A painted robot base is earthed by an M6 bolt on its foot. Service staff also need a bare metal spot beside that bolt, where they can hold the probe of an earth tester.
- The part lies flat on the foot, under the bolt and its 12 mm washer.
- On one side the foot's flat face ends 7.2 mm from the bolt's centre, where the drum wall begins.
- On the other side the foot's outer edge runs 8.8 mm from the bolt's centre.
- The probe spot must be at least 8 mm across and clear of the washer.
- Indoor use; it must not rust.
- 600 a year.

A flat tongue under the existing bolt does this without another fixing. It is laser cut from 1 mm DC01 and zinc plated, which leaves the surface conductive and protects it from rust.

The head has a radius of 6.5 mm. That supports the whole 12 mm washer and stays 0.7 mm short of the drum wall's fillet. Its hole is 6.6 mm for the M6 bolt.

The tongue's round end has a radius of 4.5 mm, centred 12 mm from the bolt. It gives a spot 9 mm wide that starts beyond the washer's edge. The tongue points along the foot's outer edge, turned 27° toward it. Its end so reaches 12 × sin 27° + 4.5 = 9.95 mm that way, and stands about 1.2 mm out over the edge. As a hand can touch this lip, the part is deburred before it is plated. Straight sides join the two rounds, so the outline has no sharp corner to catch a sleeve.

The part in CadQuery (millimetres):

```python
"""Earth tab."""

import math
import cadquery as cq

CLEAR = {3: 3.4, 4: 4.5, 6: 6.6}

EARTH_TAB_T = 1

# The outline is a band laid round two circles
PITCH = 12
R_BIG, R_SMALL = 6.5, 4.5
lean = (R_BIG - R_SMALL) / PITCH
rise = math.sqrt(1 - lean**2)

result = (
    cq.Workplane("XY")
    .moveTo(R_BIG * lean, -R_BIG * rise)
    .lineTo(PITCH + R_SMALL * lean, -R_SMALL * rise)
    .threePointArc((PITCH + R_SMALL, 0), (PITCH + R_SMALL * lean, R_SMALL * rise))
    .lineTo(R_BIG * lean, R_BIG * rise)
    .threePointArc((-R_BIG, 0), (R_BIG * lean, -R_BIG * rise))
    .close()
    .extrude(EARTH_TAB_T)
    .faces(">Z")
    .workplane(origin=(0, 0, EARTH_TAB_T))
    .hole(CLEAR[6])
)
```
